- Closes the top and rear of the right-hand half of a belt drive's enclosure on a driverless carrier, against fingers and dropped screws.
- Datum: x to the right from the centre line, y rearwards from the vehicle's middle, z up from the shelf.
- Front wall, already there: rear face at y 397, top at z 137, out to x 326. A frame post starts at x 328.
- Moving parts and their bolts reach back to y 455, and up to z 123 when the belt is slackened.
- The other half of the enclosure ends 1 mm short of the centre line.
- Threads in the shelf: M6 at x 50 and 195, y 490.
- A 3 mm plate lies on the shelf from x 257 outwards. An eye bolt's 25 mm collar stands at x 222, y 515; its ring is 45 mm wide, along x, and reaches up to z 46. Another stands at x −222.
- For belt changes it must come out to the rear, through an opening from x −255 to 255.
- No load but its own weight. 150 a year.

Two faces and a foot make a Z, so this is 2 mm galvanised sheet, laser-cut and folded twice. It needs no paint inside the machine.

It runs from x 1 to 326. The rear wall stands at y 460 to 462, 5 mm behind the furthest bolt head. The lid lies at z 139 to 141, 2 mm higher than the front wall's top, and starts at y 398, 1 mm behind that wall, so there is no opening for a finger there.

The foot points to the rear, where both M6 screws can be reached. It ends at y 500, 2.5 mm short of the eye bolt's collar, and at x 255, 2 mm short of the plate on the shelf. Beyond that the lowest 7 mm of the wall is cut away too, which leaves 4 mm over the plate. A foot that ended at x 205, just past its outer screw, would leave a slot 7 mm high from there to the plate. A pulley turns about 17 mm inside it, where ISO 13857 asks for 20: a fingertip could reach it. For the 4 mm over the plate it asks for only 2.

At 325 long it passes through the 510 opening, and through the 399 between the eye bolts' rings, once it has been lifted 10 mm, over the other half's screw heads and the eye bolt's collar, drawn back 6 and moved 140 towards the centre line.

The part in CadQuery (millimetres):

```python
"""Right belt guard.

Here x runs to the left, so the part lies at x -326 to -1, and z is up from the floor: the shelf's top is at 159.
"""

import cadquery as cq

LOWER_Z = 162
GAP = 1
CLEAR = {3: 3.4, 4: 4.5, 5: 5.5, 6: 6.6, 8: 9, 10: 11}  # clearance holes
BUMPER_T = 3
TUBE = 40
SHELF_Z = LOWER_Z - BUMPER_T
GIRDER_X = 368
BOX_X = GIRDER_X - TUBE - 2  # the belts' box reaches from post to post
BELT_GUARD_Y, BELT_GUARD_Z, BELT_GUARD_FOOT = (398, 462), 300, (255, 38)  # the foot ends 2 short of the plate on the shelf, so that no finger gets in
BELT_GUARD_SCREWS = [(50, 490), (195, 490)]
TRAY_T = 2


def make_belt_guard():
    """Top and back of the left half of the belts' box. Two screws free it, and it comes out through the open rear hood."""
    (front, back), (foot_x, foot_l) = BELT_GUARD_Y, BELT_GUARD_FOOT
    section = [
        (back + foot_l, SHELF_Z + TRAY_T),
        (back, SHELF_Z + TRAY_T),
        (back, BELT_GUARD_Z),
        (front, BELT_GUARD_Z),
        (front, BELT_GUARD_Z - TRAY_T),
        (back - TRAY_T, BELT_GUARD_Z - TRAY_T),
        (back - TRAY_T, SHELF_Z),
        (back + foot_l, SHELF_Z),
    ]

    def bend(y, z):
        return cq.selectors.NearestToPointSelector(((GAP + BOX_X) / 2, y, z))

    guard = (
        cq.Workplane("YZ", origin=(GAP, 0, 0))
        .polyline(section)
        .close()
        .extrude(BOX_X - GAP)
        .edges(bend(back - TRAY_T, SHELF_Z) + bend(back, BELT_GUARD_Z))
        .fillet(2 * TRAY_T)
        .edges(bend(back, SHELF_Z + TRAY_T) + bend(back - TRAY_T, BELT_GUARD_Z - TRAY_T))
        .fillet(TRAY_T)
    )
    notch = (
        cq.Workplane("XY")
        .box(BOX_X, 2 * foot_l, 2 * (BUMPER_T + 2 * TRAY_T), centered=(False, True, True))  # clear of the 3 mm plate on the shelf
        .edges("|Y")
        .fillet(2)
        .translate((foot_x, back, SHELF_Z))
    )
    return (
        guard.cut(notch)
        .copyWorkplane(cq.Workplane("XY", origin=(0, 0, SHELF_Z + TRAY_T)))
        .pushPoints(BELT_GUARD_SCREWS)
        .hole(CLEAR[6])
    )


result = make_belt_guard().mirror("YZ")
```
